A front corner post of a welded column, on which a carriage with a three-tonne load rides up and down.

Requirements, from the centre of the post's foot, x outward and y to the rear:
- It fills the 1,720 mm between base plate and top plate and is welded to both. The base plate has a 25 mm vent hole under the post's centre.
- A rail beam 30 thick meets its inner face, x -60, at y 9 to 39.
- A 10 mm side wall meets its rear face at x 30 to 40. Five ribs and a shelf meet the same face further in.
- A 15 mm gusset, 180 high, meets its front face at x 27.
- Its outer faces lie 60 mm from its centre.
- It carries up to 100 kN downward.
- It stands indoors among welding spatter. 20 are needed a year.

Flat faces on all four sides make square tube the natural choice, since beam, wall, ribs and gusset can be welded on along straight edges. The tube is 120 by 120 with an 8 mm wall and 20 mm outer corners, in S355.

Its section is about 3,360 mm2, so 100 kN gives 30 MPa. Over 1,720 mm it is too stocky to buckle: it would yield first, at about 1,200 kN. The 8 mm wall also gives the fillet welds of the beam and ribs enough metal.

The post is sawn square to length and has no holes: the vent in the base plate lets the hot air out as its ends are welded shut. Its ends set the distance between the two plates, so length and squareness are what the saw has to get right.

CAD program (CadQuery, mm):

```python
"""Front post."""

import cadquery as cq

POST, POST_WALL, POST_R, POST_L = 120, 8, 20, 1720

bore = (
    cq.Workplane("XY")
    .rect(POST - 2 * POST_WALL, POST - 2 * POST_WALL)
    .extrude(POST_L)
    .edges("|Z")
    .fillet(POST_R - POST_WALL)
)

post = (
    cq.Workplane("XY")
    .rect(POST, POST)
    .extrude(POST_L)
    .edges("|Z")
    .fillet(POST_R)
    .cut(bore)
)

result = post
```
